The lid covers the filter room of a robot vacuum's dust bin; owners open it to change the filter. Take the hinge axis as zero, y forward, z up, in mm.

The bin has hinge slots 4.2 wide from x ±70.1 to ±72.8, in posts 140.2 apart. The filter room spans x ±67.8 and y 5.7 to 84.9, with its rim at z 1.7; a foam ring 1.1 thick goes between. The lid's top lies flush at z 4, and a fixed cover begins 6 behind the axis. The filter, 112 × 54, centred at y 38.5, has its top at z −0.9 and must be held down.

The bin's front face is at y 87.2, with a catch recess 12 wide, z −7.7 to −4.9, about 0.8 deep. The robot's wall stands 2.7 ahead of that face; a window 14 × 6.5, centred at z −7.5, gives more room there. Suction is 4,000 Pa. 60,000 a year.

Suction helps here: 135.6 × 79.2 mm at 4,000 Pa pulls the lid shut with 43 N. The catch only has to hold it while the robot is off.

The lid is a PC moulding, because its catch is a spring that must bend often without cracking. The plate is 1.6 mm thick. Its underside lies 0.7 mm above the rim, which squeezes the foam from 1.1 to 0.7. Four ribs reach down to the filter and hold it.

Hinge stubs of 4 mm stand on lugs at the sides. The plate ends 4.7 mm behind the axis, so it clears the fixed cover when shut and leans on it when open, at about 113 degrees.

The catch is a tongue 10 mm wide and about 1.15 thick, hooked some 0.6 mm into the recess. Of its 7.4 mm of length, 6.8 bend freely below the radius at its root, so its strain is 1.5 × 1.15 × 0.6/6.8² = 2.2%; PC bears about 2.4% time after time. That holds only with a rounded root: the inner corner between tongue and plate is stretched whenever the catch is lifted, and PC cracks from a sharp one. So it has a radius of 0.6 mm, about half the tongue's thickness; the 0.7 mm gap over the rim is high enough for it. The foam ring runs to the plate's front edge, so its designer is asked for a notch behind the tongue, 0.6 mm deep and 11 wide; 1.7 mm of the ring's width still seals on the rim there. Below the hook it runs out into a tab for a fingertip, which lies in the wall's window.

The model, in CadQuery:

```python
"""Bin lid, drawn where it sits in the robot: the origin is on the floor under the robot's middle, and the hinge axis lies at y -143.5, z 64.5."""

from math import asin, cos, sin
import cadquery as cq

SLIGHT = 0.6
ROOT = 0.6  # radius where the catch's tongue meets the plate
SIDES = (1, -1)  # right, left
BIN_FRONT = -56
BIN_TOP = 68.5
LID_HINGE, LID_X, LID_SEAT, LID_UNDER, LID_STUB, LID_STOP = (-143.5, 64.5), 69.8, 66.2, 66.9, 4, 6  # the cover ends LID_STOP behind the hinge
CATCH_L = 9.2
CATCH_W = 10
CATCH_TAB = 4.7
FILTER, FILTER_Y, TRAY_Z, TRAY_T = (112, 54, 8), -105, 54, 1.6

lid_y, lid_z = LID_HINGE
front, low = BIN_FRONT - 0.3, LID_SEAT - CATCH_L
back = lid_y - LID_STOP + 1.3

lid = (
    cq.Workplane("XY", origin=(0, (back + front) / 2, LID_UNDER))
    .rect(2 * LID_X, front - back)
    .extrude(BIN_TOP - LID_UNDER)
)

# Lugs: a band round two circles, one above the other, with the hinge stubs on their outsides
rise, r_low, r_high = 0.9, LID_STUB / 2 + 0.9, LID_STUB / 2 + 0.95
tilt = asin((r_high - r_low) / rise)
y_low, z_low = r_low * cos(tilt), -r_low * sin(tilt)
y_high, z_high = r_high * cos(tilt), rise - r_high * sin(tilt)
for s in SIDES:
    lug = (
        cq.Workplane("YZ", origin=(s * (LID_X - 3), lid_y, lid_z))
        .moveTo(y_low, z_low)
        .lineTo(y_high, z_high)
        .threePointArc((0, rise + r_high), (-y_high, z_high))
        .lineTo(-y_low, z_low)
        .threePointArc((0, -r_low), (y_low, z_low))
        .close()
        .extrude(s * 3)
    )
    stub = (
        cq.Workplane("YZ", origin=(s * (LID_X - 1), lid_y, lid_z))
        .circle(LID_STUB / 2)
        .extrude(s * 4)
    )
    lid = lid.union(lug).union(stub)

# Ribs that hold the filter down
ribs = (
    cq.Workplane("XY", origin=(0, FILTER_Y, LID_UNDER))
    .pushPoints([(s * x, 0) for s in SIDES for x in (20, FILTER[0] / 2 - 1.5)])
    .rect(1.5, FILTER[1])
    .extrude(TRAY_Z + TRAY_T + FILTER[2] - LID_UNDER, taper=SLIGHT)
)

# Catch: its ramp runs out into a tab, under which a fingertip lifts it
catch = (
    cq.Workplane("YZ", origin=(0, front, 0))
    .polyline([
        (-1, BIN_TOP), (1.35, BIN_TOP), (1.22, low + 1), (CATCH_TAB, low - 1.3),
        (CATCH_TAB, low - 2.5), (CATCH_TAB - 0.6, low - 2.5), (0.3, low + 0.1),
        (-0.6, low + 1.9), (-0.6, low + 2.5), (0.15, low + 2.5), (0.05, LID_UNDER), (-1, LID_UNDER),
    ])
    .close()
    .extrude(CATCH_W / 2, both=True)
    # The tongue's root is rounded on the side that is stretched as the catch opens
    .edges(cq.selectors.NearestToPointSelector((0, front + 0.05, LID_UNDER)))
    .fillet(ROOT)
)

result = lid.union(ribs).union(catch)
```
